Shaft of a direct-drive drone motor, turning at up to 3,500 rpm. Heights are from the underside of the lower bearing.

- Two ball bearings, 12 mm bore and 8 mm wide, at 0 to 8 and 17 to 25 mm. Spacers fill 8 to 17 and 25 to 34 mm.
- The rotor bell has a 12 H7 bore from 34 to 43 mm, then a 16.2 mm recess up to its top face at 46 mm. It is pressed on.
- The propeller sits on that face and centres on a 10 mm pilot. Its upper plate rests at 60 mm and is held by a central M4 screw.
- A retainer under the lower bearing is held by a central M5 screw and must clamp the inner rings.
- Lift: 150 N upward from the bell. Torque goes from bell to propeller directly.
- Outdoor use, rain. 1,800 a year.

Lift tries to pull the bell off the top and the shaft out of its bearings. A 16 mm head lies in the bell's recess and holds the bell down, so the press fit needn't carry the lift. The head is 2.5 mm thick and stays 0.5 mm below the top face, so the propeller seats on the bell.

At the other end the shaft stops 0.6 mm inside the lower bearing. The retainer therefore bears on the inner ring and clamps bearings and spacers as one stack.

The shaft is 12 mm through the bearings and 12.04 mm in the bell, for the press fit. Above the head a 9.96 mm pilot runs up to 60 mm. The ends are tapped M5, 11 mm deep, and M4, 10 mm deep.

Stainless 420 resists rain and can be hardened, here to 48 HRC. The shaft is turned and tapped first, hardened, then ground on its three seats. A wheel can't grind a sharp inside corner: it would leave a radius under the head, and one of 0.3 mm would hold the head up to 0.3 mm off the bell's sharp bore edge. So a groove 2 mm wide and 0.2 mm deep is turned right under the head before hardening. Its own corners have a radius of 0.1 mm, less than its depth, so they stay clear of the bell. The other 7 mm of the seat centre the bell.

CAD program (FreeCAD, mm):

```python
"""Motor shaft, upright. The underside of the lower bearing, the brief's zero, is at z = 6."""

import math
import FreeCAD as App
import Part
from FreeCAD import Vector

PITCH = {2.5: 0.45, 3: 0.5, 4: 0.7, 5: 0.8}
BEARING = (12, 28, 8)  # 6001
SHAFT_SEAT_D = 12.04
BEARING_Z = 6
BELL_BOSS_TOP = 52
BELL_SEAT = 40
SHAFT_HEAD_D = 16
SHAFT_HEAD_T = 3
RELIEF_W, RELIEF_T = 2, 0.2  # groove under the head, where the grinding wheel runs out; corner radius 0.1
PROP_PILOT = 10
PROP_PLATE_T = 5
ROOT_T = 7
SLIP_T = 1
BLADE_Z = BELL_BOSS_TOP + PROP_PLATE_T + SLIP_T + ROOT_T / 2
PROP_CAP_Z = BLADE_Z + ROOT_T / 2 + SLIP_T


def tan(degrees):
    return math.tan(math.radians(degrees))


def outline(points):
    """A closed polygon as a face on the XZ plane."""
    corners = [Vector(x, 0, z) for x, z in points]
    return Part.Face(Part.makePolygon(corners + corners[:1]))


def tapped(d, thread, drilled):
    """A blind tapped hole down from z = 0, with the tap drill's run-on and point."""
    core = (d - PITCH[d]) / 2
    profile = outline([(0, 0), (d / 2, 0), (d / 2, -thread), (core, -thread), (core, -drilled), (0, -drilled - core / tan(59))])
    return profile.revolve(Vector(0, 0, 0), Vector(0, 0, 1), 360)


SHAFT_FOOT, SHAFT_NECK = BEARING_Z + 0.6, BELL_BOSS_TOP - SHAFT_HEAD_T  # the shaft ends short, so the retainer clamps the inner rings

r, pilot = BEARING[0] / 2, PROP_PILOT / 2 - 0.02
profile = outline([(0, SHAFT_FOOT), (r - 0.5, SHAFT_FOOT), (r, SHAFT_FOOT + 1), (r, BELL_SEAT), (SHAFT_SEAT_D / 2, BELL_SEAT), (SHAFT_SEAT_D / 2, SHAFT_NECK - RELIEF_W),
                   (SHAFT_SEAT_D / 2 - RELIEF_T, SHAFT_NECK - RELIEF_W), (SHAFT_SEAT_D / 2 - RELIEF_T, SHAFT_NECK), (SHAFT_HEAD_D / 2, SHAFT_NECK),
                   (SHAFT_HEAD_D / 2, BELL_BOSS_TOP - 0.5), (pilot, BELL_BOSS_TOP - 0.5), (pilot, PROP_CAP_Z - 0.5), (pilot - 0.5, PROP_CAP_Z), (0, PROP_CAP_Z)])
shaft = profile.revolve(Vector(0, 0, 0), Vector(0, 0, 1), 360)

top_hole = tapped(4, 10, 12)
top_hole.Placement = App.Placement(Vector(0, 0, PROP_CAP_Z), App.Rotation())
shaft = shaft.cut(top_hole)

foot_hole = tapped(5, 11, 14)
foot_hole.Placement = App.Placement(Vector(0, 0, SHAFT_FOOT), App.Rotation(Vector(1, 0, 0), 180))
shaft = shaft.cut(foot_hole)

result = shaft
Part.show(result)
```
